This rod links a servo arm to an aileron's horn, in the open air under a drone's wing. With both at neutral, the two link pins are 158.6 mm apart.

A bought clevis sits on each pin. Its M2 thread starts 22 mm from the pin and ends 11 mm from it, and a lock nut follows. The length must be adjustable by a few turns at either end when the aileron is set to neutral.

The servo gives 0.2 N m at a 24 mm arm, so the rod is pushed and pulled with 8.3 N. It must not bow visibly, or the aileron will lag. Expect damp grass and no maintenance. Ten a year.

Push decides the diameter, since a thin rod bows long before it breaks. A 2 mm steel wire has a second moment of 0.785 mm⁴. Pinned over 158.6 mm it buckles at π² x 193,000 x 0.785 / 158.6² = 59 N, seven times the servo's 8.3 N. A 1.5 mm wire would still reach 19 N, but it can't carry the clevises' M2 thread. A 2 mm wire takes that thread directly, with no end fitting.

I end the rod 14 mm from each pin. That gives 8 mm of thread in each clevis and leaves 3 mm to screw further in. The length is 158.6 - 2 x 14, rounded to 131 mm.

The rod is straight, because any bend would act as a spring. Stainless 304 needs no coating in damp grass. The work is a cut to length and a thread at each end.

The model, in CadQuery:

```python
"""Aileron rod."""

import cadquery as cq

ROD_D = 2
ROD_LENGTH = 131

result = cq.Workplane("YZ").circle(ROD_D / 2).extrude(ROD_LENGTH)
```
